Inside a valve's gearbox this part turns the valve's stem through 90°, driven by a hardened single-start worm (module 2, 27 mm pitch diameter, right hand) whose axis lies 47.5 mm from the stem's and 33 mm above the valve's flange, the datum for heights. The stem's 10.9 mm square, with corners at 13.6 mm, stands up to 34 mm, its flats parallel to the worm's axis at mid-travel; the housing has a 24 mm bore up to a step at 18 mm, the cover a 28 mm bore from 60 to 68 mm, and two fixed screws, 28 mm to either side at 44 mm height, must stop it at the ends, each adjustable by 5°; they point square towards the worm's axis, from the stem's far side, and end 6 mm short of the stem's axis. Above the cover it carries a pointer on two M3 screws, 20 mm apart. Hard pulls put 7.6 kN on the teeth; our hobs feed only straight across, grease must stay in and rain out, and we need 3,000 a year.

A hob fed straight across cuts no throat, so each tooth meets the worm at a point. That calls for hard steel: 42CrMo4, sand cast near to shape, hobbed, with the teeth induction hardened to about 50 HRC.

34 teeth to the full circle give a 34 mm pitch radius, which fits the 47.5 mm centres. Only a 140° sector is there, enough for 90° of travel, the stops' adjustment and the mesh. At 7.6 kN the 15 mm wide teeth see about 7,600 / (15 × 2 × 0.37) = 685 MPa at the root.

Two ribs above the teeth, 10 mm wide, meet the stop screws. The hub's journals are 23.9 and 27.9 mm, each with a groove for a 1.5 mm O-ring, and its shoulders leave 0.5 mm of end play.

The 11 mm square is broached through. Its mouth is countersunk to 15 mm to find the stem, and above 34 mm the hole opens to a round 14 mm that a plug can close.

CAD program (CadQuery, mm):

```python
"""Quadrant."""

import math
import cadquery as cq

DRAFT = 1  # degrees, on the sand castings
SQUARE = 11
CORNERS = 13.8
MODULE, TEETH, PRESSURE_ANGLE, BACKLASH, TRAVEL = 2, 34, 20, 0.2, 90
WORM_PITCH_D = 27
WORM_Z = 33
LEAD, DEDENDUM, PITCH_R = math.pi * MODULE, 1.2 * MODULE, MODULE * TEETH / 2
CASE_D = 104
END_PLAY = 0.5
STEP_Z = 18
COVER_FROM = 60
FOOT_JOURNAL, HEAD_JOURNAL, JOURNAL_PLAY, QUADRANT_HUB, QUADRANT_STOCK = 24, 28, 0.1, 33, 1.5
QUADRANT_FROM, QUADRANT_TO, SHOULDER_TO, SOCKET_TO, SOCKET_RELIEF, SOCKET_MOUTH = 2, 69.5, COVER_FROM - END_PLAY, 34, 14, 15
SECTOR, GEAR_FROM, GEAR_W = 140, 23.5, 15
STOP_Y, STOP_RIB, STOP_RIB_R, STOP_RIB_TOP, RIB_FILLET = 6, 10, 31, 49, 2
GEAR_TO = GEAR_FROM + GEAR_W
TWIST = math.degrees(GEAR_W * MODULE / WORM_PITCH_D / PITCH_R)
GROOVE_DEPTH = 1.2
GROOVE_W = 2
FOOT_RING_Z = 10
HEAD_RING_Z = 64
POINTER_SCREWS = 20
POINTER_TAP_DEPTH = 7.2


def turned(*profile):
    """A solid of revolution about z, from (radius, z) corners."""
    return cq.Workplane("XZ").polyline(profile).close().revolve(360, (0, 0, 0), (0, 1, 0))


def drilled(d, z0, z1, core=None, point=140):
    """A blind hole from z0 down to z1, with the point of its drill; core is the drill, if a tap or reamer follows it."""
    r = (core or d) / 2
    return turned((0, z0), (d / 2, z0), (d / 2, z1), *[(r, z1)] * (r < d / 2), (0, z1 - r / math.tan(math.radians(point / 2))))


def socket(flats, corners, height):
    """A broached square with round corners."""
    square = cq.Workplane("XY").rect(flats, flats).extrude(height)
    return square.intersect(cq.Workplane("XY").circle(corners / 2).extrude(height))


def quadrant_casting():
    """A hub with a sector about +x and two stop ribs, with its turning stock."""
    stock, hub, rim = QUADRANT_STOCK, QUADRANT_HUB / 2, PITCH_R + MODULE + QUADRANT_STOCK
    low, high = QUADRANT_FROM - stock, QUADRANT_TO + stock
    x, y = rim * math.cos(math.radians(SECTOR / 2)), rim * math.sin(math.radians(SECTOR / 2))
    lower, upper = [
        cq.Workplane("XY", origin=(0, 0, WORM_Z))
        .moveTo(0, 0)
        .lineTo(x, -y)
        .threePointArc((rim, 0), (x, y))
        .close()
        .extrude(end - WORM_Z, taper=DRAFT)
        for end in (GEAR_FROM, high)
    ]
    wedge = lower.union(upper)

    side = STOP_RIB - STOP_Y
    rib = (
        cq.Workplane("XY", origin=(0, 0, GEAR_TO))
        .transformed(rotate=(0, 0, -TRAVEL / 2))
        .moveTo(STOP_RIB, -STOP_Y)
        .lineTo(math.sqrt(STOP_RIB_R**2 - STOP_Y**2), -STOP_Y)
        .threePointArc((STOP_RIB_R, 0), (math.sqrt(STOP_RIB_R**2 - side**2), side))
        .lineTo(STOP_RIB, side)
        .close()
        .extrude(STOP_RIB_TOP - GEAR_TO, taper=DRAFT)
    )
    hub_solid = turned(
        (0, low), (FOOT_JOURNAL / 2 + stock, low), (FOOT_JOURNAL / 2 + stock + 0.4, STEP_Z - stock), (hub - 0.3, STEP_Z - stock), (hub, WORM_Z),
        (hub - 0.8, high), (0, high),
    ).rotate((0, 0, 0), (0, 0, 1), 180)

    casting = (
        cq.Workplane("XY", origin=(0, 0, GEAR_FROM))
        .circle(CASE_D / 2)
        .extrude(GEAR_W)
        .union(rib)
        .union(rib.mirror("XZ"))
    )
    # the feet of the ribs
    casting = casting.edges(
        cq.selectors.BoxSelector((1, -STOP_RIB_R, GEAR_TO - 0.1), (STOP_RIB_R + 1, STOP_RIB_R, GEAR_TO + 0.1))
    ).fillet(RIB_FILLET)
    casting = casting.intersect(wedge).union(hub_solid)
    # the arcs where the sector and the tops of the ribs meet the hub
    return (
        casting.edges("%CIRCLE")
        .filter(lambda e: e.radius() < hub - 0.01 and GEAR_FROM - 1 < e.Center().z < STOP_RIB_TOP + 1 and e.Length() > 1)
        .fillet(2)
    )


def tooth_gap():
    """Between two involute teeth, about +x."""
    base = PITCH_R * math.cos(math.radians(PRESSURE_ANGLE))
    involute = lambda r: math.sqrt((r / base) ** 2 - 1) - math.acos(base / r)
    half = lambda r: (LEAD / 2 + BACKLASH) / (2 * PITCH_R) + involute(r) - involute(PITCH_R)
    flank = [(r * math.cos(half(r)), r * math.sin(half(r))) for r in (base + 0.1, PITCH_R, PITCH_R + MODULE + 0.3)]
    corners = flank + [(PITCH_R - DEDENDUM, flank[0][1] - 0.45)]
    start, middle, tip, root = [cq.Vector(x, y, 0) for x, y in corners]
    start2, middle2, tip2, root2 = [cq.Vector(x, -y, 0) for x, y in corners]
    return cq.Wire.assembleEdges([
        cq.Edge.makeThreePointArc(tip, middle, start),
        cq.Edge.makeTangentArc(start, cq.Vector(-1, -0.15, 0), root),
        cq.Edge.makeLine(root, root2),
        cq.Edge.makeTangentArc(start2, cq.Vector(-1, 0.15, 0), root2),
        cq.Edge.makeThreePointArc(start2, middle2, tip2),
        cq.Edge.makeLine(tip2, tip),
    ])


def journal(d, start, ring, end):
    """(radius, z) along a journal of the quadrant, with its lead-in and O-ring groove."""
    r, root, way = (d - JOURNAL_PLAY) / 2, d / 2 - GROOVE_DEPTH, math.copysign(1, end - start)
    near, far = ring - way * GROOVE_W / 2, ring + way * GROOVE_W / 2
    return [(r - 0.5, start), (r, start + way), (r, near), (root, near), (root, far), (r, far), (r, end)]


section = tooth_gap()
gap = cq.Workplane(obj=cq.Solid.makeLoft(
    [
        section.moved(cq.Location(cq.Vector(0, 0, GEAR_FROM))),
        section.moved(cq.Location(cq.Vector(0, 0, GEAR_TO + RIB_FILLET), cq.Vector(0, 0, 1), TWIST * (1 + RIB_FILLET / GEAR_W))),
    ],
    True,
))

quadrant = quadrant_casting().intersect(
    turned((0, QUADRANT_FROM), *journal(FOOT_JOURNAL, QUADRANT_FROM, FOOT_RING_Z, STEP_Z), (PITCH_R + MODULE, STEP_Z), (PITCH_R + MODULE, SHOULDER_TO),
           *journal(HEAD_JOURNAL, QUADRANT_TO, HEAD_RING_Z, SHOULDER_TO)[::-1], (0, QUADRANT_TO))
)
for k in range(-TEETH // 4, TEETH // 4):
    quadrant = quadrant.cut(gap.rotate((0, 0, 0), (0, 0, 1), 360 * k / TEETH))
quadrant = (
    quadrant.cut(drilled(SOCKET_RELIEF, QUADRANT_TO, SOCKET_TO))
    .cut(socket(SQUARE, CORNERS, QUADRANT_TO))
    .cut(drilled(SOCKET_MOUTH, 0, -QUADRANT_FROM, point=118).mirror("XY"))  # it finds the stem
)
for x in (POINTER_SCREWS / 2, -POINTER_SCREWS / 2):
    quadrant = quadrant.cut(drilled(3, QUADRANT_TO, QUADRANT_TO - POINTER_TAP_DEPTH, 2.5).translate((x, 0, 0)))

result = quadrant
```
